- Turns a gripper piston's 4.4 mm stroke into 2.2 mm of radial travel at four jaws, 90 degrees apart, driven both ways.
- Datum: the axis, and the cam's rear plane.
- Piston stem: 5.94 mm, ending 1 mm in front of that plane, with an M3 bolt up its middle.
- Each jaw has a sloping hook that enters from behind. Its inner face lies at radius 3.5 where it is 6.8 mm in front of the datum, and moves out 0.5 mm per mm rearward. Square to that slope: a pad 2.6 wide and 0.3 high, a head 5.5 wide and 1.3 thick, a web 3 wide; the jaw's body begins 3.3 mm from the pad's face.
- Room: a cross-shaped cavity, arms 9 wide, reaching 11.2 from the axis; 11.5 mm long.
- Force: up to 188 N at 6 bar. Greased, sliding at every cycle.
- 50 a year.

The jaws must be pushed and pulled, so each arm of a cross-shaped block carries a sloping T-slot, at one of radial travel to two of axial. The slot's floor pushes the jaw out and its two 1.5 mm lips pull it in.

Sliding contact under load calls for a hard surface on a tough core: 16MnCr5, milled in indexed set-ups, case-hardened and ground. A wheel can't get under the lips, so those are lapped with their hooks. The floor has a separate track, 3.3 mm wide and 0.1 mm deep, which is ground to suit the pad and sets the backlash.

The cross is 8.4 mm across each arm and reaches 10 mm, which clears the cavity. At the front, 2 mm of steel remains between slot floor and M3 thread. A 6 mm recess, 1 mm deep, centres the cam on the stem. Each slot has a 45 degree mouth at the rear to catch its hook at assembly.

The model, in CadQuery:

```python
"""Wedge cam."""

import math
import cadquery as cq

EDGE = 0.3  # broken edges and lead-ins

STEM_D = 6
JAW_ANGLES = (0, 90, 180, 270)
WEDGE_SLOPE = 0.5
RADIAL = math.hypot(1, WEDGE_SLOPE)  # radial size of 1 mm square to the wedge
CAM_L = 6.8
CAM_REACH, CAM_HALF, CAM_TIP_R, CAM_ROOT_R, CAM_PILOT = 10, 4.2, 1, 2.1, 1
TEE_FLOOR, TEE_W, TEE_T, TEE_NECK, LIP_T = 3.5, 6, 1.6, 3.4, 1.5  # sloping T-slot; its floor at the cam's front
TRACK_W, TRACK_DEPTH = 3.3, 0.1  # ground track in that floor, which pushes the jaw open; the lips pull it shut
TEE_MOUTH = TEE_FLOOR + WEDGE_SLOPE * CAM_L + (TRACK_DEPTH + TEE_T) / 2 * RADIAL  # middle of the T-slot at the cam's rear, where the hook enters
TEE_MOUTH_W = (TEE_T - TRACK_DEPTH) * RADIAL
CAM_THREAD = 3

# The floor of one T-slot at the cam's front: x runs down the slope, z stands off the floor.
WEDGE_PLANE = cq.Plane(origin=(TEE_FLOOR, 0, CAM_L), xDir=(WEDGE_SLOPE, 0, -1), normal=(1, 0, WEDGE_SLOPE))


def wedge_bar(width, bottom, top):
    """A bar along the slope, between two heights off the T-slot's floor."""
    return (
        cq.Workplane(WEDGE_PLANE)
        .workplane(offset=bottom)
        .box(4 * CAM_L, width, top - bottom, centered=(True, True, False))
    )


# four-armed cross
cam = (
    cq.Workplane("XY")
    .box(2 * CAM_REACH, 2 * CAM_HALF, CAM_L, centered=(True, True, False))
    .union(cq.Workplane("XY").box(2 * CAM_HALF, 2 * CAM_REACH, CAM_L, centered=(True, True, False)))
    .edges("|Z and (>X or <X or >Y or <Y)")
    .fillet(CAM_TIP_R)
    .edges("|Z")
    .edges(cq.selectors.BoxSelector((-CAM_HALF - 0.5, -CAM_HALF - 0.5, -1), (CAM_HALF + 0.5, CAM_HALF + 0.5, CAM_L + 1)))
    .fillet(CAM_ROOT_R)
)

# T-slots and the sloping ends of the arms
bars = [
    wedge_bar(TRACK_W, 0, TEE_T),
    wedge_bar(TEE_W, TRACK_DEPTH, TEE_T),
    wedge_bar(TEE_NECK, TRACK_DEPTH, TRACK_DEPTH + TEE_T + LIP_T),
    wedge_bar(2 * CAM_REACH, TEE_T + LIP_T, TEE_T + LIP_T + CAM_L),
]
for angle in JAW_ANGLES:
    for bar in bars:
        cam = cam.cut(bar.rotate((0, 0, 0), (0, 0, 1), angle))

# lead-ins at the T-slots' rear
mouths = (
    cq.Workplane("XY")
    .polarArray(TEE_MOUTH, 0, 360, len(JAW_ANGLES))
    .slot2D(TEE_W + 2 * EDGE, TEE_MOUTH_W + 2 * EDGE, 90)
    .extrude(TEE_MOUTH_W / 2, taper=45)
)

# seat for the stem, and the thread above it
bore = (
    cq.Workplane("XZ")
    .polyline([
        (0, 0),
        (STEM_D / 2 + EDGE, 0),
        (STEM_D / 2, EDGE),
        (STEM_D / 2, CAM_PILOT),
        (CAM_THREAD / 2, CAM_PILOT),
        (CAM_THREAD / 2, CAM_L),
        (0, CAM_L),
    ])
    .close()
    .revolve(360, (0, 0, 0), (0, 1, 0))
)

result = cam.cut(mouths).cut(bore)
```
